Fill the gap under the vehicle's top plate with buoyancy, once at the bow and once at the stern. Measure x from the centreline, y inward from the frame's end face, and depth below the plate.

Corner posts stand at x ±640. The next foam starts at y 165. Thruster motors lie 245 mm down. Thruster pedestals, 120 × 80 mm boxes with corners rounded to 7 mm and turned 45°, pass through at x ±427, y 187 at the bow and x ±390, y 180 at the stern. M20 tie rods hang at x ±290, y 85 at the bow; at the stern M20 bolts rise into the plate at the same places.

At the bow only, a lower foam block rises to 145 mm below the plate; its tip is 110 mm wide at y 130 and widens at 45° a side. A 56 mm probe hangs outside at x −150, y −28, and wants open water behind it. Depth 2,000 m; eight blocks a year.

One shape can serve both ends if its pockets cover both pedestal positions, so only one cutting file is needed. I centre each pocket between the two, at x ±409, and make it 190 mm wide and open inward. The pedestals then clear its sides by at least 8 mm and its closed end by 4.

The block is 1,276 × 152 × 160 mm, which leaves 2 mm to each post. The material is syntactic foam of 0.385 g/cm³, rated for 2,000 m, routed from stock because a mould would never pay at eight a year. About 27 litres remain after the cuts, and lift 27 × (1.025 − 0.385) = 17 kg.

A rebate 17 mm high underneath clears the lower block's tip by 2 mm. A flute 36 mm deep in the outer face leaves 45 mm of water behind the probe, where a flat face would leave 9. At the stern both are simply unused. The tie rods, and the bolts at the stern, pass through 22 mm holes.

The part in build123d (millimetres):

```python
"""End foam, in its place at the bow: x runs to port, y aft from the frame's end face, z up from the ground. The top plate's underside is at z 1200."""

import math
from functools import cache
from types import SimpleNamespace as Sizes
from build123d import *

HALF_BEAM = 825
POST = Sizes(width=185, depth=160, chamfer=110, wall=8, bend=12, top=1200, socket_z=1124, socket_d=56, socket_long=44, recess=(44, 22),
             doubler=(78, 3))
OPENING = HALF_BEAM - POST.width
WHITE_TIER = (770, 925)
KEEL_TIER = (925, 1055)
END_TIER = (1040, POST.top)
DIAMOND = Sizes(tip=(55, 130), fore=900, aft=1265, cove=100, rebate=(184, 64))
FLUTE = Sizes(wide=130, floor=50, deep=36, blend=25)  # in the end block, behind the probe
FOAM_GAP = 2
FOAM_CORNER = 14
TIE = Sizes(d=20, hole=22, washer=(70, 5), recess=80, top=1490, bottom=WHITE_TIER[0] + 35,
            bow=(290, 85), long=[(180, 400), (560, 1080), (300, 1300)], stern=(390, 1760))
MOTOR = Sizes(d=220, bore=160, cap=20, spigot=15, end=270, nose=365, flat=102, circle=190, foot_z=150, foot=(24, 42), gland=-58, stack=(80, 230), rotor=100,
              ledge=3, seam=70, dowels=(-20, 20), end_float=0.4)
THRUSTER_Z = 845
BOW_THRUSTER = (321, 81)
STERN_THRUSTER = (284, 2086)
VECTOR_ANGLE = 45
PROBE_AT = (-150, -28)
Z = Vector(0, 0, 1)
CUT = Mode.SUBTRACT


def polar(radius, angle, centre=(0, 0)):
    return centre[0] + radius * math.cos(math.radians(angle)), centre[1] + radius * math.sin(math.radians(angle))


def level(points, z):
    return [(x, y, z) for x, y in points]


def at(points, way, frames=(Location(),)):
    """Places at points whose z runs that way, in each of the frames."""
    return [frame * Plane(point, z_dir=way).location for frame in frames for point in points]


def outline(points):
    """A polygon; a third number rounds that corner, or chamfers it if negative."""
    if sum(a[0] * b[1] - a[1] * b[0] for a, b in zip(points, [*points[1:], points[0]])) < 0:
        points = points[::-1]
    with BuildSketch() as sketch:
        Polygon(*(p[:2] for p in points), align=None)
        for x, y, size in (p for p in points if len(p) == 3):
            corner = sketch.vertices().sort_by_distance((x, y, 0))[0]
            fillet(corner, size) if size > 0 else chamfer(corner, -size)
    return sketch.sketch


def oblong(width, height, radius, centre=(0, 0), angle=0):
    with BuildSketch() as sketch:
        with Locations(centre):
            RectangleRounded(width, height, radius, rotation=angle) if radius else Rectangle(width, height, rotation=angle)
    return sketch.sketch


def pad(sketch, start, end, plane=Plane.XY, mode=Mode.ADD):
    extrude(plane.offset(min(start, end)) * sketch, amount=abs(end - start), dir=plane.z_dir, mode=mode)


def rods(points, way, d, length, mode=Mode.ADD):
    with Locations(*at(points, way)):
        Cylinder(d / 2, length, align=(Align.CENTER, Align.CENTER, Align.MIN), mode=mode)


def holes(points, way, d, depth):
    rods(points, way, d, depth, CUT)


def both_sides(points):
    return [*points, *((-p[0], *p[1:]) for p in points[::-1])]


def thruster_place(back, axis, foot):
    return Plane(back, x_dir=foot, z_dir=axis).location


LEVEL_THRUSTERS = [thruster_place((side * x, y, THRUSTER_Z), (*polar(1, way * (90 - side * VECTOR_ANGLE)), 0), Z)
                   for (x, y), way in ((BOW_THRUSTER, 1), (STERN_THRUSTER, -1)) for side in (1, -1)]
PEDESTAL_AT = [tuple((place * Pos(0, 0, MOTOR.foot_z)).position)[:2] for place in LEVEL_THRUSTERS]


@cache
def make_end_foam():
    with BuildPart() as piece:
        pad(oblong(2 * (OPENING - FOAM_GAP), POST.depth - 8, FOAM_CORNER, (0, TIE.bow[1])), *END_TIER)
        for side in (-1, 1):
            pad(oblong(190, 150, 40, (side * (PEDESTAL_AT[0][0] + PEDESTAL_AT[2][0]) / 2, PEDESTAL_AT[0][1] - 4)), *END_TIER, mode=CUT)
        pad(oblong(*DIAMOND.rebate, FOAM_CORNER, (0, POST.depth)), END_TIER[0], KEEL_TIER[1] + FOAM_GAP, mode=CUT)  # over the keel's tip
        face = TIE.bow[1] - (POST.depth - 8) / 2
        flank = [(FLUTE.wide, face - 1), (FLUTE.wide, face), (FLUTE.wide / 2, face, FLUTE.blend), (FLUTE.floor / 2, face + FLUTE.deep, FLUTE.blend)]
        pad(outline([(PROBE_AT[0] + side * x, *rest) for side in (1, -1) for x, *rest in flank[::side]]), *END_TIER, mode=CUT)
        holes(level(both_sides([TIE.bow]), END_TIER[0]), Z, TIE.hole, POST.top)
    return piece.part


result = make_end_foam()
```
